In the arm's largest joint this part carries the motor behind the gear. Depths run back from the gear's rear face.

- The gear ring is 135 mm across and has a 110 mm spigot, 3 mm high, that enters your part. Sixteen M6 screws on a 120 mm circle come from behind, through your part and the ring, into the sensor beyond.
- Stator: 100 mm across, 28 mm long, glued. The air gap to the rotor is only 0.5 mm.
- Front rotor bearing: 25 x 37 x 7 mm, fitted from behind.
- An end plate closes the back at 48 mm. It has a 100 mm pilot, 2 mm long, and four M5 screws on a 110 mm circle.
- The motor's heat must go out into a 136 mm bore in the cast link. The bore is a narrow land: it surrounds your part from 11 to 23 mm deep in one of the machine's two joints, and from 14 to 20 mm in the other.
- Motor leads leave at the back. A sensor lead comes through from the front, 60 mm off the axis.

20 a year, two in each machine.

The air gap decides the process. With 0.5 mm between rotor and stator, the bearing seat and the stator bore must share one centre, so both are turned in one chucking, together with the outer wall. I use 7075: it conducts heat well and bears the screw heads.

The outside is 135.8 mm, which leaves 0.1 mm all round for heat paste in the link. Between stator and outside stand 17.9 mm of metal. Most of the stator lies behind the link's land, so this thick wall also leads the heat forward to it.

In front, a recess 110.02 mm wide and 6 mm deep centres the part on the gear's spigot. Behind it a 9 mm floor holds the bearing, pressed in by 0.02 mm against a 2 mm lip. The stator sits in a 100.04 mm bore and begins 17 mm behind the gear's rear face.

The sixteen screw heads are sunk 9 mm, clear of the end plate, and leave 2.15 mm of wall outside. A slot 8 x 7 mm across the back lets the motor leads out and meets the 4.5 mm hole for the sensor lead.

The model, in FreeCAD:

```python
"""Large motor housing. It is centred on the gear ring, the circular spline. Its wall lies in the link's bore on heat paste, so the motor's heat passes the sensor by.

z = 0 is the joint's seam, and +z points to the front. The gear's rear face lies at z = -79, and the housing's back at z = -127.
"""

import math
import FreeCAD as App
import Part
from FreeCAD import Vector

LEAD_SLOT = (8, 7)
LARGE_SPLINE_CIRCLE = 120
LARGE_COUNTERBORE = 9
SENSOR_FLANGE = 9
SPLINE_SCREWS = 16
TIE_CIRCLE = 110
PILOT_PLAY = 0.02
PITCH = {5: 0.8}
CLEARANCE = {4: 4.5, 6: 6.6}
CAP_HEAD = {6: 10}
PRESS = 0.02

# Heights below the seam
Z_SPLINE = -62  # front of the circular spline
Z_MOTOR = -79  # back of the circular spline
Z_FLOOR = -85  # front of the housing's floor
Z_STATOR = -96  # front of the stator
Z_PLATE = -127  # front of the end plate
Z_BACK = -149  # back of the brake


def circle(d, count, start=0):
    return [(d / 2 * math.cos(a), d / 2 * math.sin(a)) for a in (math.radians(start + 360 * k / count) for k in range(count))]


def rod(d, z, x=0, y=0):
    return Part.makeCylinder(d / 2, z[1] - z[0], Vector(x, y, z[0]))


def turned(points):
    """A profile of radius and height, revolved about z."""
    wire = Part.makePolygon([Vector(u, 0, v) for u, v in points + points[:1]])
    return Part.Face(wire).revolve(Vector(0, 0, 0), Vector(0, 0, 1), 360)


def bore(places, d, start, end):
    """Holes from height `start` up to `end` at each place."""
    return [rod(d, (start, end), x, y) for x, y in places]


def gauge_way():
    """The hole that takes the large torque sensor's lead past gear and motor."""
    return rod(CLEARANCE[4], (Z_PLATE, Z_SPLINE + SENSOR_FLANGE), -LARGE_SPLINE_CIRCLE / 2)


def spline_screws():
    """Clearance holes and counterbores of the spline's screws, which hold the motor housing too."""
    m = 6
    places = circle(LARGE_SPLINE_CIRCLE, SPLINE_SCREWS, 180 / SPLINE_SCREWS)
    return (bore(places, CLEARANCE[m], Z_PLATE, Z_SPLINE)
            + bore(places, CAP_HEAD[m] + 1.5, Z_PLATE, Z_PLATE + LARGE_COUNTERBORE))


def tie_bolts():
    """Tapped holes: blind, with room for the tap's lead."""
    m, length = 5, 35
    pitch = PITCH[m]
    places = circle(TIE_CIRCLE, 4, 45)
    return (bore(places, m, Z_PLATE, Z_BACK + length + 2 * pitch)
            + bore(places, m - pitch, Z_PLATE, Z_BACK + length + 4 * pitch))


r, pilot = 135.8 / 2, (110 + PILOT_PLAY) / 2
seat, stator = (37 - PRESS) / 2, 100 / 2 + 0.02

housing = turned([
    (seat - 1.5, Z_FLOOR), (pilot, Z_FLOOR), (pilot, Z_MOTOR - 0.4), (pilot + 0.4, Z_MOTOR),
    (r - 1, Z_MOTOR), (r, Z_MOTOR - 1), (r, Z_PLATE),
    (stator + 0.4, Z_PLATE), (stator, Z_PLATE + 0.4), (stator, Z_STATOR), (stator - 2, Z_STATOR),
    (stator - 2, Z_FLOOR - 9), (seat + 0.4, Z_FLOOR - 9), (seat, Z_FLOOR - 8.6),
    (seat, Z_FLOOR - 2), (seat - 1.5, Z_FLOOR - 2),
])
lead_slot = Part.makeBox(2 * r + 2, LEAD_SLOT[0], LEAD_SLOT[1], Vector(-r - 1, -LEAD_SLOT[0] / 2, Z_PLATE))
housing = housing.cut(lead_slot)
housing = housing.cut(gauge_way())
housing = housing.cut(spline_screws())
housing = housing.cut(tie_bolts())

result = housing.removeSplitter()
Part.show(result)
```
